If the controller fails, this part must stop a robot's elbow about 2° past its working range, by standing out of the aluminium lower arm into a groove of the elbow housing. Measured from the bottom of its 22 H7 hole in the arm, which is at least 25 mm deep all round and has a 9 mm hole behind it, the housing's face at the groove's ends lies, as cast, at 42.5 mm and the groove's floor at 51 mm; the hole's axis is 88 mm from the elbow's axis, and the groove is 22 mm wide, with round ends of 11 mm radius centred where the hole's axis stands at each end of the range. The drive pushes with up to 612 N m, a blow at full speed must spoil this part and not the castings, and 2,000 are needed a year.

The drive's peak gives 612 / 0.088 = 7.0 kN at the tip. The part must hold that, yet bend under a harder blow, so I turn it from normalised S355 bar, which bends without breaking, and blacken it.

The neck is 16 mm thick. In a groove end of 11 mm radius it has 3 mm to go, which is 2° at 88 mm. The force acts about 19.5 mm from the neck's root, so the moment is 136 N m, against 236 N m for the fully yielded section (16³ / 6 × 345 MPa, the yield point of bar over 16 mm thick).

The shank fills the 22 mm hole over 25 mm. There it presses on the aluminium with about 115 MPa at the mouth; a 16 mm shank would raise that to 158 MPa. At 50 mm overall, the tip enters the groove by 7.5 mm and clears its floor by 1 mm. The shank is turned to 21.96 mm and slides into its hole, so it must be set in a medium retaining compound, or it could work out and the stop would be lost. The shank's plain end can be driven out through the hole behind. Chamfers of 0.8 mm lead it in.

The part in CadQuery (millimetres):

```python
"""J3 stop pin."""

import cadquery as cq

PLAY = 0.04  # off the diameter of a pilot

J3_STOP_SHANK, J3_STOP_DEPTH, J3_STOP_NECK, J3_STOP_LENGTH = 22, 25, 16, 50
J3_STOP_PIN = [
    ((J3_STOP_SHANK - PLAY) / 2 - 0.8, 0),
    ((J3_STOP_SHANK - PLAY) / 2, 0.8),
    ((J3_STOP_SHANK - PLAY) / 2, J3_STOP_DEPTH),
    (J3_STOP_NECK / 2, J3_STOP_DEPTH + 1.5),
    (J3_STOP_NECK / 2, J3_STOP_LENGTH - 0.8),
    (J3_STOP_NECK / 2 - 0.8, J3_STOP_LENGTH),
    (0, J3_STOP_LENGTH),
    (0, 0),
]

result = cq.Workplane("XZ").polyline(J3_STOP_PIN).close().revolve(360, (0, 0), (0, 1))
```
